A stainless wax tank of 5 L needs one outlet in its floor, which also holds the strainer. The floor is 1 mm thick with an 18.2 mm hole. From above, a strainer with 6 mm of G1/8 thread screws in, its slots beginning 6 mm above the floor; from below, a pipe fitting with 7 mm of the same thread and a 14 mm hexagon. A heat spreader and heater mat lie against the floor's underside, 3.5 mm thick together, with an opening 36 mm wide round the outlet. The joint must stay tight for wax at 70 °C through years of heating and cooling, and the tank should drain as far as it can. The yearly need is 150.

A thread in a 1 mm floor would not hold, so the outlet is a turned bush of stainless 304, which can be welded to the tank and moves with it as it warms.

Its 18 mm neck fills the hole and ends level with the floor's upper face, so it makes no dam that holds wax back. The strainer still does: up to its slots 6 mm of wax stay, 0.23 L on a floor of 318 x 122 mm, and run out only when it is unscrewed. Below the floor a brim 30 mm across and 2 mm thick seats it square for the weld. Inside the 36 mm opening that leaves 3 mm all round.

The bush reaches 14 mm below the floor, 10.5 mm past the heater, so a spanner gets at the fitting. One G1/8 thread runs right through its 15 mm. Strainer and fitting take 13 mm of it and do not meet. The wall outside the thread is 4.1 mm thick.

The part in OpenSCAD (millimetres):

```openscad
// Tank outlet. G1/8 right through: the strainer from above, the pipe's fitting from below.

$fn = 96;

port_d = 9.73;
tank_t = 1;
outlet_d = 18;
outlet_h = 14;
brim = 30;
thick = 2;

r = outlet_d / 2;

rotate_extrude()
    polygon([
        [port_d / 2, tank_t],
        [r, tank_t],
        [r, 0],
        [brim / 2, 0],
        [brim / 2, -thick],
        [r, -thick],
        [r, 0.5 - outlet_h],
        [r - 0.5, -outlet_h],
        [port_d / 2, -outlet_h]
    ]);
```
